Staff run a low vehicle from a panel on its front. Positions are sideways from the centre, positive to the right as one faces the panel, and up from the floor. The skin behind has an opening 238 mm wide that starts at height 69 with 37 mm corners and is open at the top, where the skin ends at height 220, with M3 threads at (±126, 199) and (±85, 62).

The panel holds a touch screen at (0, 130), its body 111 x 67 mm and its frame 124 x 76 mm, clamped by M3 screws at ±63 and ±44 round it. There are 19 mm buttons at (±99, 202) and (-99, 110), a gauge with a 19 mm stud at (-97, 155), and a stop button at (94, 143) in a 46 mm cup, whose 44 mm nose stands in the panel. A laser sensor looks out at height 227 through a window 55 x 7 mm with round ends. Its top is at height 239, and it hangs there by two M3 threads, 24 mm either side of centre and 14 mm behind the skin's face. The top cover is at height 238, notched round the sensor, and a turning deck at 265. 200 a year.

The laser sensor hangs above the skin's top edge, so the panel has to rise past it and give it a roof. One sheet bent once does both: a face from height 56 to 241 and a flange 38 mm deep at the top. The flange clears the top cover by 1 mm and the deck by 24 mm, and it has the sensor's two screw holes.

Sheet steel of 2 mm stays stiff between the many openings when someone hits the stop button. Laser cutting makes them without a special tool.

At 264 mm wide, the panel laps the skin's opening by 13 mm at the sides and below, and its lower corners follow with a 50 mm radius. The screen's cut-out is 112 x 68 mm, so its frame covers the edges. Four 4.2 mm holes take clinch nuts for the screen's clamps. The sensor's slit is 56 x 8 mm, and its window can stand in it without losing view. Twenty-one small holes ventilate the panel.

The model, in build123d:

```python
"""Control panel, where it stands on the vehicle: x is to the right as one faces it, z is up from the floor. The front is -y, and the skin's face is at y = -440."""

from build123d import *

DOWN = (Align.CENTER, Align.CENTER, Align.MAX)
CLEAR = {3: 3.4, 4: 4.5, 5: 5.5, 6: 6.6, 8: 9.0}
CLINCH_HOLE = {3: 4.2, 4: 5.4}  # for self-clinching nuts


def four(x, y):
    """The corners of a rectangle about the origin."""
    return [(x, y), (-x, y), (-x, -y), (x, -y)]


def about(centres, points):
    """A pattern repeated about each centre."""
    return [(cx + x, cy + y) for cx, cy in centres for x, y in points]


def at(x=0, y=0, z=0, up=(0, 0, 1), along=None):
    """A place whose z axis points along up and whose x axis points along along."""
    return Plane((x, y, z), along or ((0, 1, 0) if abs(up[0]) > 0.99 else (1, 0, 0)), up).location


BODY_L = 880
PANEL_T, BEND_R = 2, 2
CONTROL_W = 264
CONTROL_Z = 56
CONTROL_TOP = 241
CONTROL_R = 50
CONTROL_FLANGE = 38
CONTROL_SCREWS = [(126, 199), (-126, 199), (-85, 62), (85, 62)]
BUTTON_HOLE = 19.2
FRONT_BUTTONS, START_BUTTON, GAUGE = [(-99, 202), (99, 202)], (-99, 110), (-97, 155)
FRONT_STOP = (94, 143)
CUP_D = 46
CUP_STEP = 1
SCREEN_Z = 130
SCREEN_CUT = (112, 68)
CLAMP_X = 63
CLAMP_SCREW_Y = 44
PANEL_VENTS = [(7 * i, 199 + 7 * j) for i in range(-3, 4) for j in (-1, 0, 1)]
RANGER_Z, RANGER_SLIT, RANGER_Y, RANGER_SCREWS = 227, (56, 8), -426, [(-24, 0), (24, 0)]
DECK_TOP = 280


def blind(places, d, depth):
    """Flat-bottomed holes into the faces at these places."""
    with Locations(*places):
        Cylinder(d / 2, depth, align=DOWN, mode=Mode.SUBTRACT)


def level(points, z, up=(0, 0, 1)):
    """Places on a level face."""
    return [at(x, y, z, up) for x, y in points]


def folded(points, t):
    """The section of a sheet with square bends, from the corners of its left face."""
    face = [Vector(*p) for p in points]
    rights = [(b - a).normalized().cross(Vector(0, 0, 1)) for a, b in zip(face, face[1:])]
    back = [face[0] + rights[0] * t, *(p + (a + b) * t for p, a, b in zip(face[1:], rights, rights[1:])), face[-1] + rights[-1] * t]
    with BuildSketch() as section:
        Polygon(*face, *back[::-1], align=None)
        for p, q, a, b in zip(face[1:], back[1:], rights, rights[1:]):
            inside, outside = (p, q) if a.cross(b).Z > 0 else (q, p)
            fillet(section.vertices().sort_by_distance(inside)[0], max(BEND_R, t))
            fillet(section.vertices().sort_by_distance(outside)[0], max(BEND_R, t) + t)
    return section.sketch


def control_outline(inset):
    """The control panel from the front: square above, round below."""
    with BuildSketch() as shape:
        with Locations((0, CONTROL_Z + inset)):
            RectangleRounded(CONTROL_W - 2 * inset, DECK_TOP, CONTROL_R - inset, align=(Align.CENTER, Align.MIN))
    return shape.sketch


CLAMP_SCREWS = about([(0, SCREEN_Z)], four(CLAMP_X, CLAMP_SCREW_Y))
CUP_HOLE = CUP_D - 2 * CUP_STEP + 0.3

face = -BODY_L / 2 - PANEL_T
with BuildPart() as panel:
    with BuildSketch(Plane.YZ):
        add(folded([(face, CONTROL_Z), (face, CONTROL_TOP), (face + CONTROL_FLANGE, CONTROL_TOP)], PANEL_T))
    extrude(amount=CONTROL_W / 2, both=True)
    with BuildSketch(Plane.XZ):
        add(control_outline(0))
        with Locations((0, SCREEN_Z)):
            RectangleRounded(*SCREEN_CUT, BEND_R / 2, mode=Mode.SUBTRACT)
        with Locations((0, RANGER_Z)):
            SlotOverall(*RANGER_SLIT, mode=Mode.SUBTRACT)
        for points, d in (([*FRONT_BUTTONS, START_BUTTON, GAUGE], BUTTON_HOLE), ([FRONT_STOP], CUP_HOLE), (CONTROL_SCREWS, CLEAR[3] + 0.4), (CLAMP_SCREWS, CLINCH_HOLE[3]), (PANEL_VENTS, 2.5)):
            with Locations(*points):
                Circle(d / 2, mode=Mode.SUBTRACT)
    extrude(amount=BODY_L, mode=Mode.INTERSECT)
    blind(level(about([(0, RANGER_Y)], RANGER_SCREWS), CONTROL_TOP), CLEAR[3], PANEL_T)

result = panel.part
```
